- Datum: bench surface and rack centre, x lengthwise.
- This piece keeps conical tubes upright. They rest on their cones 8 mm above the bench and may lean 2° at most.
- 50 ml tubes: 5 × 4 grid at 37 mm; sliding fit 30.2 to 31 mm; 28.6 mm across at z = 57 mm.
- 15 ml tubes: 6 × 5 grid at 37 mm; sliding fit 17.2 to 17.5 mm; 16.1 mm across at z = 57 mm.
- Four posts at x ±74, y ±78.5 mm: 9 mm shoulders at z = 47 mm, ribbed pegs up to z = 60 mm. Pegs are 6.35 mm across, taper 0.6° a side, have a 0.7 mm root radius, and grip a 6.5 mm bore at 2 and 9 mm from the shoulder.
- Loads: a 50 N thumb beside each post; 5 N a post when lifted full.
- Footprint: 230 × 190 mm at most.
- Steam at 121 °C, ethanol, bleach; 50,000 a year.

Fifty holes in one flat piece, at this volume, suit a straight-pull injection mould, and polypropylene stands the steam and bleach.

The holes are 30.3 and 17.3 mm and open downwards by 1° of draft, staying inside both fits. A 1 mm radius at each mouth guides the tube in. With the narrowest ring at z = 57 mm, a large tube has 0.88 mm of play a side over 49 mm, a lean of 1.0°.

Diagonal neighbours stand 26.2 mm apart, which leaves webs of about 2.3 mm below the rounded mouths. They are weak in the middle, so the plate is pressed on beside the posts. Edge webs of about 3 mm bring the outline to 208 × 172 mm.

The plate is 3 mm thick. Sockets hang 8 mm below it; less a 1 mm dish on top, that gives a 10 mm bore, long enough for both gripping places. The bore tapers with the peg, and its 0.7 mm chamfer clears the peg's root. The dishes drain between the peg's ribs.

CAD program (build123d, mm):

```python
"""Top plate; the origin is in the middle of its underside, 55 mm above the bench."""

from math import radians, tan
from build123d import *

LENGTH = 208
WIDTH = 172
PLATE = 3
CORNER = 1
EDGE = 0.5  # radius of the upper edge
DRAFT = 1  # degrees
PITCH = 37  # takes 20 large capped tubes, 30 small ones, or both sizes a free place apart; open tubes fill all fifty places
COLUMNS, ROWS = 5, 4  # large places; the small ones stand at their corners
LARGE_PLACES = GridLocations(PITCH, PITCH, COLUMNS, ROWS).locations
SMALL_PLACES = GridLocations(PITCH, PITCH, COLUMNS + 1, ROWS + 1).locations
LARGE_HOLE = 30.3  # standard tube 50 hole, 30.2 to 31
SMALL_HOLE = 17.3  # standard tube 15 hole, 17.2 to 17.5
MOUTH = 1  # radius of the lead-in
DISH, DISH_DEPTH = 8.5, 1  # round the tip of each post; it drains between the peg's ribs
POST_SPAN_X = (COLUMNS - 1) * PITCH
POST_SPAN_Y = 157
POST_PLACES = GridLocations(POST_SPAN_X, POST_SPAN_Y, 2, 2).locations
SOCKET = 9.5
SOCKET_BORE = 6.5  # at the end where the peg enters
BORE_LENGTH = 10
BORE_DRAFT = 0.6  # degrees; the peg tapers with it
LEAD_IN = 0.7  # chamfer of its mouth
TOP_SOCKET_HEIGHT = BORE_LENGTH + DISH_DEPTH - PLATE
SOCKET_ROOT = 1  # radius


def bore(depth):
    """The radius of a socket's bore, so far from its mouth."""
    return SOCKET_BORE / 2 - depth * tan(radians(BORE_DRAFT))


def socket_bore():
    """A socket's drafted bore with its lead-in, from the mouth up along z."""
    with BuildPart() as pin:
        with BuildSketch(Plane.XZ):
            Polygon((0, 0), (bore(0) + LEAD_IN, 0), (bore(LEAD_IN), LEAD_IN), (bore(BORE_LENGTH), BORE_LENGTH), (0, BORE_LENGTH), align=None)
        revolve(axis=Axis.Z)
    return pin.part


with BuildPart() as plate:
    with BuildSketch(Plane.XY.offset(PLATE)):
        RectangleRounded(LENGTH, WIDTH, CORNER)
        with Locations(LARGE_PLACES):
            Circle(LARGE_HOLE / 2, mode=Mode.SUBTRACT)
        with Locations(SMALL_PLACES):
            Circle(SMALL_HOLE / 2, mode=Mode.SUBTRACT)
    extrude(amount=-PLATE, taper=DRAFT)
    fillet(plate.faces().sort_by(Axis.Z)[-1].outer_wire().edges(), EDGE)
    # Sockets hang under the plate
    with BuildSketch():
        with Locations(POST_PLACES):
            Circle(SOCKET / 2)
    extrude(amount=-TOP_SOCKET_HEIGHT, taper=DRAFT)
    fillet(plate.edges(Select.LAST).filter_by_position(Axis.Z, 0, 0), SOCKET_ROOT)
    # The mouths of the guide holes are rounded
    top = plate.faces().sort_by(Axis.Z)[-1]
    fillet(top.inner_wires().edges(), MOUTH)
    # Each socket's bore ends in a shallow dish
    with Locations(POST_PLACES), Locations((0, 0, -TOP_SOCKET_HEIGHT)):
        add(socket_bore(), mode=Mode.SUBTRACT)
    with Locations(POST_PLACES), Locations((0, 0, PLATE - DISH_DEPTH / 2)):
        Cone(bore(BORE_LENGTH), DISH / 2, DISH_DEPTH, mode=Mode.SUBTRACT)

result = plate.part
```
